- For a cabinet with two glass doors set into a front opening 530 wide and 700 high: the piece that lines the opening's upper edge and stops the doors. The same piece, turned over, serves the lower edge.
- Datum: middle of the opening's upper edge, on the outer face of the 1.5 mm front panel; y runs inward.
- Shut, the glass ends 2 below the edge, and its rear face is at y 7. A 1 mm strike plate is on the glass.
- Two magnets, 20 × 6 × 2, sit on this part at x ±15.5, centred 5 below the edge. Their front faces are at y 8.
- The upright liners are 1.5 thick, with outer faces at x ±266.5. They end level with the edge. Their own stops reach inward to x ±255.
- Load: a 2.5 kg door pushed shut by hand.
- 120 a year.

The magnets' front faces are at y 8 and they are 2 mm thick, so the stop's face must be at y 10. An angle does this: one leg runs inward from the front panel along the edge of the opening, and the other turns down 10 mm as the stop. That leaves the 6 mm high magnets 2 mm of flat face below and 0.5 mm above, where the bend begins, and closes the gap above the glass from behind.

I make it from 1.5 mm DC01, cut by laser and folded once. It is then welded in and powder-coated with the cabinet.

The two legs differ in length. The stop is 509 mm long and fits between the side stops, 510 apart, with 0.5 mm free at each end. The other leg runs on to 533 mm, so that it lies over the ends of the upright liners and can be welded to them. Its ends are narrower, to stay clear of the bend. The part is symmetrical, so one shape does for top and bottom.

The model, in CadQuery:

```python
"""Door rail. Rebate and stop strip of head and sill, about the middle of the opening's upper edge."""

import cadquery as cq

T = 1.5
OPEN_W = 530
REBATE = 10
STOP_W = 10

span = OPEN_W - 2 * STOP_W - 1

# Sheet bent to an inside radius of one thickness
strip = (
    cq.Workplane("YZ")
    .workplane(offset=-span / 2)
    .moveTo(T, 0)
    .lineTo(REBATE - T, 0)
    .tangentArcPoint((REBATE, -T), relative=False)
    .lineTo(REBATE, -STOP_W)
    .lineTo(REBATE + T, -STOP_W)
    .lineTo(REBATE + T, -T)
    .tangentArcPoint((REBATE - T, T), relative=False)
    .lineTo(T, T)
    .close()
    .extrude(span)
)

rail = strip.union(
    cq.Workplane("XY", origin=(0, T, 0))
    .box(OPEN_W + 2 * T, REBATE - 2 * T, T, centered=(True, False, False))
)

result = rail
```
